- Holds a pump capsule up against saddles in the roof of a pool robot; two share the job.
- Datum: the capsule's axis, z up, y across.
- Capsule: 39 mm radius, with a peg about 4 mm across at the very bottom that must fix its angle and place.
- Shell bosses: 7 mm across, faces at y = ±52, z = 52, for 3.5 mm thread-forming screws driven from below.
- A filter rib lies below, with its top at z = -42. It may press up against this part when the filter clogs.
- Foam floats stand 8 mm from the middle of this part, along the axis, on the side towards the robot's centre.
- The pump unit weighs about 2 kg and must stay put when the packed robot drops 0.8 m.
- Wet with chlorinated water but shaded.
- 40,000 a year.

The capsule hangs from the roof, so the simplest support is a strap under it. This one is a rigid U with an ear at each end, moulded in ABS, which is stiff enough and never sees the sun.

The U follows the capsule's 39 mm radius underneath. Its legs then lean outward by 3 degrees, so the capsule drops in easily and the part leaves its mould without slides. The wall is 2.5 mm, which puts the underside at z = -41.5, 0.5 mm above the filter rib. The rib therefore finds a firm stop there.

At 12 mm wide near its ears, and a little less below, it clears the floats by at least 2 mm. The ears are thicker, at 4.2 mm, because the screws pull on them. At rest the four screws of both cradles share 20 N, or 5 N each; the drop is the real load and has to be tested.

A 4.4 mm hole at the bottom takes the capsule's peg, which stops it from turning or sliding.

The part in CadQuery (millimetres):

```python
"""Cradle. About the capsule's axis; its ears go up to the shell's bosses."""

import math
import cadquery as cq

WALL = 2.5
CLEAR = 3.8
PUMP_Z = 138
CAPSULE_R = 39
CRADLE_W = 11
CRADLE_Y = 52
CRADLE_TOP = 190
CRADLE_EAR_T = 4.2


def slope(degrees):
    return math.tan(math.radians(degrees))


def polar(r, degrees):
    return r * math.cos(math.radians(degrees)), r * math.sin(math.radians(degrees))


def block(length, width, z0, z1, draft):
    """A rectangular feature that narrows by its draft on the way from z0 to z1."""
    less = abs(z1 - z0) * slope(draft)
    return (
        cq.Workplane("XY", origin=(0, 0, z0))
        .rect(length, width)
        .workplane(offset=z1 - z0)
        .rect(length - 2 * less, width - 2 * less)
        .loft(ruled=True)
    )


def cradle_bow(more):
    """The U round the capsule, so much outside it."""
    top, r, lean = CRADLE_TOP - PUMP_Z, CAPSULE_R + more, 3
    y, z = polar(r, -lean)
    wide = y + (top - z) * slope(lean)
    return (
        cq.Workplane("YZ")
        .moveTo(y, z)
        .lineTo(wide, top)
        .lineTo(-wide, top)
        .lineTo(-y, z)
        .threePointArc((0, -r), (y, z))
        .close()
    )


top = CRADLE_TOP - PUMP_Z
cradle = (
    cradle_bow(WALL)
    .extrude(CRADLE_W, both=True)
    .union(block(2 * CRADLE_W, 2 * CRADLE_Y + 12, top, top - CRADLE_EAR_T, 2))
    .cut(cradle_bow(0).extrude(CRADLE_W, both=True))
    .intersect(block(CRADLE_W + 1, 140, top, -CAPSULE_R - 5, 0.6))
)
cradle = (
    cradle.copyWorkplane(cq.Workplane("XY", origin=(0, 0, top)))
    .pushPoints([(0, CRADLE_Y), (0, -CRADLE_Y)])
    .hole(CLEAR)
    .pushPoints([(0, 0)])
    .hole(2 * 2.2)
)

result = cradle
```
